This plate closes a small robot joint's motor and carries the shaft's rear bearing. Let z = 0 be the housing's seat, round a 52 mm bore, with M4 threads on a 60 circle at 35°, 155° and 275°. Windings reach z = 2. The 26 x 5 bearing starts at z = 3.5; behind it lie a 0.2 shim and a wave washer, bore 21, 0.6 high, pressing with 50 N. Gear thrust is 40 N either way, and end play 0.08. A brake star of radius 26.8 turns above z = 12. A 4 mm brake pin slides at radius 29.5, 112°. M3 posts stand on z = 6 at radius 30, at 60°, 180° and 300°, and a wire guard takes two M2 at x = 20.6, y = ±6. Motor leads rise at 228°, radius 22; an 18 mm wide wire way passes at 0° beyond radius 28.5. Yearly number: 9,000.

The bearing must share the housing's axis, so the plate is turned, with its 51.99 mm spigot and 26 mm bearing bore true to each other. 6061 is strong enough for 50 N of preload and 40 N of thrust.

The plate is 67 mm across and 6 mm thick at the rim. Over the windings it is hollowed to a 2.5 mm web. The bearing is thicker than that, so a 31 mm boss rises to z = 10.4, which leaves 1.6 mm under the star.

Inside the boss a step stands 0.08 mm above the shim. It catches the bearing's outer ring when thrust overcomes the washer, so the shaft can't wander. A thin lip behind it backs the washer.

The pin's hole is reamed through the full 6 mm, and the pin runs in the aluminium itself. A 9 mm notch lets the motor leads up, and the rim is cut away beside the wire way.

The part in CadQuery (millimetres):

```python
"""Small bearing plate. The housing's seat, z = 0 in the brief, lies at z = 4 here; the way up is the same."""

import math
import cadquery as cq

CLOSE = 0.01  # the spigots that centre the gear and the motor shaft
LEAD = 0.4  # lead-in chamfer
CLEAR = {2: 2.4, 2.5: 2.9, 3: 3.4, 4: 4.5, 5: 5.5, 6: 6.6}


class Joint:
    """What both sizes share, and what follows from a size's own numbers."""
    shim_t, end_play, washer_h = 0.2, 0.08, 0.6  # the shim over the rear bearing is picked for this end play
    notch_w = 9  # wire ways

    def __init__(j):
        j.plate_screw = j.screw + 1
        j.front_z = j.gear_z1 + j.seal_w + 1
        j.hub_top = j.front_z + j.bearing_w
        j.stack_z0 = j.hub_top + 1
        j.stack_z1 = j.stack_z0 + j.stack
        j.rear_z = j.stack_z1 + j.winding_h + 1.5
        j.shim_z = j.rear_z + j.bearing_w
        j.lip_z = j.shim_z + j.shim_t + j.washer_h
        j.lip_top = j.lip_z + 1.1


class Small(Joint):
    """Axes 4 to 6."""
    r = 38.5
    screw = 3
    post_r, posts = 30, (60, 180, 300)
    gear_z1 = -22
    bearing_d, bearing_w, seal_w = 26, 5, 3
    stator_d, stack, winding_h, hub_d = 52, 14, 4, 31
    seat_z, plate_top, plate_d, plate_screws = 4, 10, 67, (35, 155, 275)
    pin_r, pin_angle, star_r, lead_angle, way_w = 29.5, 112, 26.8, 228, 18
    shim_bore = 21
    pin_seat = 4  # the pin runs in the plate itself


SMALL = Small()
GUARD_GAP = 1.3
GUARD_SCREWS = [(-7.5, -6), (-7.5, 6)]


def polar(r, angle):
    return r * math.cos(math.radians(angle)), r * math.sin(math.radians(angle))


def on_circle(d, angles):
    return [polar(d / 2, a) for a in angles]


def corners(profile):
    """(radius, z) of a turned profile that is given as (diameter, z) or (diameter, z, chamfer)."""
    points, out = [cq.Vector(p[0] / 2, p[1]) for p in profile], []
    for k, (p, given) in enumerate(zip(points, profile)):
        beside = (points[k - 1], points[(k + 1) % len(points)])
        out += [p + (q - p).normalized() * given[2] for q in beside] if len(given) > 2 else [p]
    return [(round(p.x, 4), round(p.y, 4)) for p in out]


def bearing_plate_profile(j):
    """The housing's shoulder holds the shaft one way, and the step round the wave washer the other."""
    spigot_z, spigot, step, recess = j.seat_z - 1.5, j.stator_d - CLOSE, j.shim_z + j.shim_t + j.end_play, j.bearing_d - 1.6
    return [(j.stator_d - 3, spigot_z), (spigot, spigot_z, LEAD), (spigot, j.seat_z), (j.plate_d, j.seat_z, 0.3),
            (j.plate_d, j.plate_top, 0.3), (j.hub_d, j.plate_top), (j.hub_d, j.lip_top, LEAD), (j.shim_bore, j.lip_top), (j.shim_bore, j.lip_z),
            (recess, j.lip_z), (recess, step), (j.bearing_d, step), (j.bearing_d, j.rear_z, LEAD), (j.stator_d - 3, j.rear_z)]


def lead_r(j):
    """Where the motor leads leave the winding."""
    return j.stator_d / 2 - 4


j = SMALL

plate = (
    cq.Workplane("XZ")
    .polyline(corners(bearing_plate_profile(j))).close()
    .revolve(360, (0, 0, 0), (0, 1, 0))
)

guard_points = [(j.star_r + GUARD_GAP + x, y) for x, y in GUARD_SCREWS]
plate = (
    plate.copyWorkplane(cq.Workplane("XY", origin=(0, 0, j.plate_top)))
    .pushPoints(on_circle(2 * j.post_r, j.plate_screws)).hole(CLEAR[j.plate_screw])
    .pushPoints(on_circle(2 * j.post_r, j.posts)).hole(3)
    .pushPoints([polar(j.pin_r, j.pin_angle)]).hole(j.pin_seat)
    .pushPoints(guard_points).hole(2)
    # notch for the motor leads
    .pushPoints([polar(lead_r(j) + 10, j.lead_angle)])
    .slot2D(20 + j.notch_w, j.notch_w, j.lead_angle)
    .cutBlind(-j.plate_top)
)

# relief beside the wire way
relief = (
    cq.Workplane("XY")
    .box(j.r, j.way_w, j.plate_top, centered=(False, True, False))
    .edges("|Z").fillet(j.notch_w / 2)
    .translate((j.stator_d / 2 + 2.5, 0, 0))
)

result = plate.cut(relief)
```
